- Shuts and opens the valve that lowers a 10 t hydraulic jack, by pressing a 5 mm steel ball on its seat.
- Depths run inward from the face of the valve boss. Bore: 13.5 mm wide to 1.5, 10.4 mm smooth to 14.5, M10 × 1.25 thread to 25.5, then a 6 mm ball pocket from 27.5.
- The seated ball's near side is at 28.45 mm.
- Returning oil leaves by a 3 mm side port centred at 25.7 mm, and must reach it past the screw.
- Oil must not leak out along the screw; a bought O-ring, 8 mm bore and 1.5 mm cord, is available.
- Turned by hand with a tube whose end is an oval opening of 15.1 × 6.5 mm.
- The ball pushes back with 475 N at rated load.
- Outdoors, wet and dirty; 50,000 a year.

A hard ball pressing on a small face would dent soft steel, so the screw is C45, headed to shape, with its tip hardened to 54 HRC.

The tip is 5 mm across and 3 mm long. It enters the 6 mm pocket and leaves a ring of space for oil to reach the side port. A cone then widens to the M10 thread, which ends 17.5 mm from the tip. With the valve shut, about 8.4 mm of thread is engaged, and the screw can go 1.9 mm further in as the seat wears.

The O-ring groove is 8.1 mm in diameter and 2.1 mm wide, and starts 20 mm from the tip. In the 10.4 mm bore it squeezes the cord by 0.35 mm, and the ring stays in the smooth bore for more than three turns of opening.

The outer end is a paddle, 6 mm thick, 12 mm wide and 6 mm long, which goes into the oval tube with 0.5 mm to spare across its thickness.

The model, in FreeCAD:

```python
"""Release screw. z = 0 is the tip, which presses the ball."""

import FreeCAD as App
import Part
from FreeCAD import Vector

RELEASE_D = 10
PADDLE_W, PADDLE_H, PADDLE_L, RELEASE_L = 6, 12, 6, 35
RELEASE_TIP_D = 5
RELEASE_TIP_L = 3
RELEASE_GROOVE_D = 8.1
RELEASE_GROOVE_Z = 20
RELEASE_GROOVE_W = 2.1


def turned(*outline):
    """A solid of revolution about z through the points (diameter, z)."""
    points = [Vector(d / 2, 0, z) for d, z in outline]
    face = Part.Face(Part.makePolygon(points + points[:1]))
    return face.revolve(Vector(0, 0, 0), Vector(0, 0, 1), 360)


neck = RELEASE_L - PADDLE_L

paddle = Part.makeCylinder(PADDLE_H / 2, PADDLE_L, Vector(0, 0, neck))
paddle = paddle.makeFillet(0.6, [e for e in paddle.Edges if isinstance(e.Curve, Part.Circle)])
paddle_sides = [
    Part.makeBox(PADDLE_W, PADDLE_H, PADDLE_L, Vector(x - PADDLE_W / 2, -PADDLE_H / 2, neck))
    for x in (PADDLE_W, -PADDLE_W)
]
groove = Part.makeCylinder(PADDLE_H / 2, RELEASE_GROOVE_W, Vector(0, 0, RELEASE_GROOVE_Z)).cut(
    Part.makeCylinder(RELEASE_GROOVE_D / 2, RELEASE_GROOVE_W, Vector(0, 0, RELEASE_GROOVE_Z))
)

screw = (
    turned((0, 0), (RELEASE_TIP_D, 0), (RELEASE_TIP_D, RELEASE_TIP_L), (RELEASE_D, RELEASE_TIP_L + 2.5), (RELEASE_D, neck), (0, neck))
    .cut(groove)
    .fuse(paddle.cut(paddle_sides))
    .removeSplitter()
)

result = screw
Part.show(result)
```
